An electric actuator has a belt drive at its foot. This part closes the belt space and also joins the actuator to its cardan joint, so all thrust goes through it. Datum: the screw axis on the joint face with the belt housing; x points to the motor.

- Thrust: 7.5 kN, push and pull.
- Housing: outline from x = -47 to 145, y = ±50; M6 threads at x = -39.5, 45 and 137.5, y = ±42.5; 4 mm dowels at (15, 43) and (110, -44.5), standing out 6 mm.
- Pulleys at x = 0 and 95 reach 11 mm past the joint face. The larger is 51 mm across, the belt loop is 50 mm wide, and the motor pulley shifts 3 mm either way.
- Cardan flange on the far side, centred on the screw axis: 100 mm across, pilot 57 x 2 mm, six M6 screws on an 88 mm circle, the first at 30° from x, reaching in 11.4 mm.
- Depth available: 30 mm.
- Quantity: 600 a year.

Thrust has to cross from a round flange to a long box, so this is a solid block with a pocket, not a sheet lid. It is milled from 6061, 192 x 100 x 27 mm.

The belt pocket is a 60 mm wide slot, 13 mm deep. It clears the pulley ends by 2 mm and the pulley flange by 4.5 mm a side. That leaves a 14 mm floor under the cardan flange, and 11.5 mm where the flange's pilot is let in.

Two of the six flange threads lie over the pocket and break into it. The screws reach only 11.4 mm, so their tips stay 2.6 mm short of the belt space.

Six M6 screws hold the cover, with heads sunk 6.5 mm in the outer face. The two at x = -39.5 are loaded most: 7,500 x 45 / 84.5 / 2 / 20 = 100 MPa.

One dowel fits a hole and the other a short slot, so small errors in their spacing don't jam the cover.

The model, in CadQuery:

```python
"""Belt cover. The cardan flange's face lies at z = 0, the joint face with the belt housing at z = 27."""

import math
import cadquery as cq

PITCH = {3: 0.5, 4: 0.7, 5: 0.8, 6: 1, 8: 1.25, 10: 1.5, 16: 2}  # ISO coarse threads
CORE = {3: 2.5, 4: 3.3, 5: 4.2, 6: 5, 8: 6.8, 10: 8.5, 16: 14}
CLEAR = {3: 3.4, 4: 4.5, 5: 5.5, 6: 6.6, 8: 9, 10: 11, 16: 17.5}
CBORE = {6: 11, 8: 14, 10: 17.5}
LEAD_IN = 0.5
FIT = 0.05  # the slot is this much wider than its dowel
DOWEL_SLIDE = 0.5  # of two dowels, the second stands in a slot with this much room either way
FLANGE_PCD = 88
FLANGE_SCREW = 6
FLANGE_THREAD = 15
PILOT_D = 57
RECESS_H = 2.5
BOX_X, BOX_W = (-47, 145), 100
COVER_T = 27
BOX_BOLTS = [(x, y) for x in (-39.5, 45, 137.5) for y in (-42.5, 42.5)]
BOX_CBORE = 6.5
BOX_DOWELS, BOX_DOWEL_D, BOX_DOWEL_L = [(15, 43), (110, -44.5)], 4, 12
BELT_ROOM_W = 60
COVER_DEEP = 13
MOTOR_X = 95


def drill_depth(size, thread):
    return thread + math.ceil(3 * PITCH[size])


def dowel_depths(length):
    """Reamed and drilled."""
    return length / 2 + 1, length / 2 + 3


def mouth(x, y):
    """Selects the edges around a dowel's mouth in the joint face."""
    return cq.selectors.BoxSelector((x - 3, y - 3, COVER_T - 0.1), (x + 3, y + 3, COVER_T + 0.1))


# The plate with the room for the belt
cover = (
    cq.Workplane("XY")
    .box(BOX_X[1] - BOX_X[0], BOX_W, COVER_T, centered=(True, True, False))
    .translate((sum(BOX_X) / 2, 0, 0))
    .faces(">Z")
    .workplane(origin=(MOTOR_X / 2, 0, COVER_T))
    .slot2D(MOTOR_X + BELT_ROOM_W, BELT_ROOM_W)
    .cutBlind(-COVER_DEEP)
)

# What a yoke is bolted to: the pilot's recess and six threads
cover = (
    cover.faces("<Z")
    .workplane(origin=(0, 0, 0))
    .hole(PILOT_D, RECESS_H)
    .faces("<Z")
    .edges("%CIRCLE")
    .chamfer(LEAD_IN)
    .faces("<Z")
    .workplane(origin=(0, 0, 0))
    .polarArray(FLANGE_PCD / 2, 30, 360, 6)
    .cboreHole(
        CORE[FLANGE_SCREW],
        FLANGE_SCREW,
        FLANGE_THREAD,
        drill_depth(FLANGE_SCREW, FLANGE_THREAD),
    )
)

# Box bolts
cover = (
    cover.faces("<Z")
    .workplane(origin=(0, 0, 0))
    .pushPoints(BOX_BOLTS)
    .cboreHole(CLEAR[6], CBORE[6], BOX_CBORE)
)

# Two dowels: a hole locates the piece, and a slot along the line between them clocks it
hole, slot = BOX_DOWELS
reamed, drilled = dowel_depths(BOX_DOWEL_L)
slot_angle = math.degrees(math.atan2(slot[1] - hole[1], slot[0] - hole[0]))
slot_w = BOX_DOWEL_D + FIT
cover = (
    cover.faces(">Z")
    .workplane(origin=(0, 0, COVER_T))
    .moveTo(*hole)
    .circle(BOX_DOWEL_D / 2)
    .cutBlind(-reamed)
    .moveTo(*slot)
    .slot2D(2 * DOWEL_SLIDE + slot_w, slot_w, slot_angle)
    .cutBlind(-reamed)
    .pushPoints(BOX_DOWELS)
    .hole(BOX_DOWEL_D - 0.2, drilled)
    .edges(mouth(*hole))
    .chamfer(LEAD_IN)
    .edges(mouth(*slot))
    .chamfer(LEAD_IN)
)

result = cover
```
